Two of these locate a data cartridge in a tape drive; 60,000 are used a year. Heights are from the drive's cast deck. The cartridge comes straight down, must rest 2.3 mm above the deck, and is placed by a hole of 3.1 mm, 3.5 mm deep; springs and its own weight press it down with about 10 N, shared with two plain rests of the same height. Under it a 0.8 mm steel slider runs along the deck for 25 mm, with the pin standing in its slot, which is 4.2 mm wide at one pin and 5.2 at the other. The pin has to keep that slider from lifting. A tray with an 8 mm hole also descends round the pin. The deck offers a reamed seat of 2.97 mm, 4.7 mm deep.

One round outline can do all three jobs: guide the slider, hold it down and place the cartridge.

From below, a 3 mm shank is pressed 4.4 mm into the deck with 0.03 mm of interference; a chamfer starts it. A 4 mm neck then seats on the deck and runs in the slider's slot. It is 1.1 mm high, so the 0.8 mm sheet has 0.3 mm of play.

Above it the 7 mm head overlaps even the wider slot by 0.9 mm on each side and still passes the tray's 8 mm hole. Its top is the cartridge's rest, at 2.3 mm. A 3 mm nose enters the cartridge with 0.1 mm of play. It is 2.5 mm long, and its upper 1.5 mm taper to 1 mm to find the hole.

Stainless 304 needs no plating that could wear off. Cold heading in two blows suits the steps and the number, and wastes no bar.

The part in OpenSCAD (millimetres):

```openscad
// Datum pin.

$fn = 96;

DECK_Z = 12;
BOSS_Z = 7.3;
CART_Z = 14.3;
LOADER_T = 0.8;
STUD_D = 4;
STUD_HEAD = 7;
STUD_PLAY = 0.3;
NOSE_H = 2.5;
ROD_D = 3;

top = CART_Z - DECK_Z;
foot = BOSS_Z + 0.3 - DECK_Z;
step = LOADER_T + STUD_PLAY;
r = ROD_D / 2;

// The stud guides the slider and holds it down; the cartridge lands on a head of full height, and a nose enters its datum hole.
profile = [
    [0, foot], [r - 0.3, foot], [r, foot + 0.5], [r, 0],
    [STUD_D / 2, 0], [STUD_D / 2, step], [STUD_HEAD / 2, step],
    [STUD_HEAD / 2, top - 0.2], [STUD_HEAD / 2 - 0.2, top],
    [1.5, top], [1.5, top + NOSE_H - 1.5], [0.5, top + NOSE_H], [0, top + NOSE_H]
];

module pin() {
    rotate_extrude() polygon(profile);
}

pin();
```
